A wheel hub in a dusty warehouse needs a running surface for its lip seal, on a shaft of 50.02 mm at up to 170 rpm. The same part fills the 8.5 mm between the outer taper roller bearing's inner ring and the wheel, and passes on the wheel screws' clamping force, which preloads the bearings by 0.03 mm. The housing's seal seat is 75 mm wide and 7 mm deep; the seal is to be chosen from catalogue sizes. The wheel is changed several times in the hub's life, and neither the bearing setting nor the grease may be lost then. Plan for 800 a year.

Two duties meet in one ring: a hard surface for the seal and a spacer of exact length. 100Cr6, turned, hardened and ground, serves both.

The outside is 55 mm, which suits a 55 × 75 × 7 mm seal and leaves a 2.5 mm wall to carry the clamping force. At 170 rpm the lip runs at only 0.5 m/s.

The bore is 49.98 mm, 0.04 mm under the shaft. Pressed on, the sleeve stays put when the wheel comes off, so the bearing setting lasts, and no grease creeps beneath it.

The length is 8.5 mm nominal. Shaft, housing and bearings all add their spread, so the end face is ground to suit each hub until the wheel, drawn home, gives the 0.03 mm. A 0.5 mm chamfer in the bore's inner end starts the sleeve on the shaft. The one on the outer end takes off the sharp edge, but narrows it only to 54 mm; a seal's lip for 55 mm wants a lead-in from about 51 mm, for which the 2.5 mm wall has no room. So the seal is slid on over a greased, tapered fitting sleeve held against that end, or its lip may fold or be cut.

The part in FreeCAD (millimetres):

```python
"""Seal sleeve."""

import FreeCAD as App
import Part
from FreeCAD import Vector

LEAD = 0.5  # lead-in chamfer of seats, spigots and shaft ends
BREAK = 0.3  # chamfer of the other edges
TRACK = 328
TREAD_W = 56
CORE_WEB = 10
WHEEL_Y = (TRACK - TREAD_W) / 2
WHEEL_FACE_Y = WHEEL_Y + TREAD_W
BOX_W = 248
HUB_Y = BOX_W / 2
WHEEL_BEARING_BORE = 50
WHEEL_BEARING_WIDTH = 15
CONE_SEAT_D = WHEEL_BEARING_BORE + 0.02  # m6
HUB_BEARING_Z = 17
HUB_CLIP_Z = HUB_BEARING_Z + WHEEL_BEARING_WIDTH
HUB_CLIP_THICK = 2.5  # DIN 472, 72 mm: the spacer between the two cups
SLEEVE_D = 55
SLEEVE_BORE = CONE_SEAT_D - 0.04  # pressed on, so that no grease creeps under it and the setting outlasts a change of wheel
SLEEVE_Y = HUB_Y + HUB_CLIP_Z + HUB_CLIP_THICK + WHEEL_BEARING_WIDTH
SLEEVE_L = WHEEL_FACE_Y - CORE_WEB - SLEEVE_Y  # ground to suit, so that the wheel, drawn home on the shaft, preloads the bearings by 0.03
SLEEVE_OUT = [(SLEEVE_D, 0, BREAK), (SLEEVE_D, SLEEVE_L, LEAD)]
SLEEVE_IN = [(SLEEVE_BORE, 0, LEAD), (SLEEVE_BORE, SLEEVE_L, BREAK)]


def contour(profile, bore=False):
    """The points (radius, 0, z) of a turned outside or bore, from end face to end face, with its chamfers."""
    points = [Vector(p[0] / 2, 0, p[1]) for p in profile]
    along_face = Vector(1 if bore else -1, 0, 0)
    chain = [points[0] + along_face, *points, points[-1] + along_face]
    out = []
    for corner, before, at, after in zip(profile, chain, points, chain[2:]):
        out += [at + (side - at).normalize() * corner[2] for side in (before, after)]
    return out


def section(outside, inside):
    """Half the section of a turned piece, to be revolved about Z."""
    points = contour(outside) + contour(inside, bore=True)[::-1]
    return Part.Face(Part.makePolygon(points + points[:1]))


sleeve = section(SLEEVE_OUT, SLEEVE_IN).revolve(Vector(0, 0, 0), Vector(0, 0, 1), 360)

result = sleeve
Part.show(result)
```
